- Needed: 300,000 a year, for a micro servo. The part links the output gear to the position sensor below it and carries an idling gear between them.
- Datum: top of the deck between sensor and gears, z up.
- Deck bore: 1.02 mm, z -1 to 0. It takes about 7 N sideways at stall.
- Sensor: D socket for 1 mm, flat 0.3 mm from the axis, z -3.25 to -1.3. It must not take end load.
- Idling gear: 1.02 mm bore, 3.1 mm high, lower face at z 1.25.
- Output gear: D socket, same flat and side, z 4.4 to 7.2, with a closed end.
- A horn is pushed on the output gear by hand; the deck must take that push.
- A neighbouring gear at z 0.2 to 1.0 comes within 0.89 mm of the axis.

The side load acts 4.9 mm from the output gear. Bending stress in a 1 mm round is about 7 x 4.9 / 0.098 = 350 MPa. That is about the yield of hard-drawn brass, so I use hardened 420 stainless.

A collar 1.5 mm across stands from z 0.05 to 1.2. It carries the idling gear and passes the push of a horn to the deck, so the sensor sees none of it. Its 0.75 mm radius clears the neighbouring gear by 0.14 mm. The collar is upset from wire, which wastes less steel than turning the whole shaft down from 1.5 mm.

Each end has a flat 0.2 mm deep, both on the same side, so sensor and output keep one angle. The lower flat is 1.7 mm long and stops below the deck's bore. The upper one is 2 mm long and lies inside the output gear. Both bearing lengths therefore stay fully round. The shaft is 10 mm long, with 0.1 mm chamfers to start it in its sockets.

The model, in FreeCAD:

```python
"""Potentiometer shaft. The idling gear runs on it and rests on the collar.

Drawn from its lower end, z = 0, which lies 2.8 mm below the top of the deck.
WHEEL_Z, DECK_TOP, SHAFT_Z and SHAFT_TOP are heights above the servo's base.
"""

import FreeCAD as App
import Part
from FreeCAD import Vector

WHEEL_Z = [13.95, 12.9, 13.95, 15.15, 17.1]
FACE_GAP = 0.05
DECK_TOP = 12.7
SHAFT_D, SHAFT_Z, SHAFT_TOP, SHAFT_CHAMFER = 1, 9.9, 19.9, 0.1
SHAFT_L = SHAFT_TOP - SHAFT_Z
SHAFT_COLLAR_D, SHAFT_COLLAR_FROM, SHAFT_COLLAR_TO = 1.5, DECK_TOP + FACE_GAP - SHAFT_Z, WHEEL_Z[2] - FACE_GAP - SHAFT_Z
FLAT_DEPTH = 0.2
LOWER_FLAT_L = 1.7
UPPER_FLAT_L = 2

shaft = Part.makeCylinder(SHAFT_D / 2, SHAFT_L)
shaft = shaft.makeChamfer(SHAFT_CHAMFER, [e for e in shaft.Edges if isinstance(e.Curve, Part.Circle)])
collar = Part.makeCylinder(SHAFT_COLLAR_D / 2, SHAFT_COLLAR_TO - SHAFT_COLLAR_FROM, Vector(0, 0, SHAFT_COLLAR_FROM))
shaft = shaft.fuse(collar).removeSplitter()
for start, run in ((0, LOWER_FLAT_L), (SHAFT_L - UPPER_FLAT_L, UPPER_FLAT_L)):
    corner = Vector(SHAFT_D / 2 - FLAT_DEPTH, -SHAFT_D / 2, start)
    shaft = shaft.cut(Part.makeBox(SHAFT_D, SHAFT_D, run, corner))

result = shaft
Part.show(result)
```
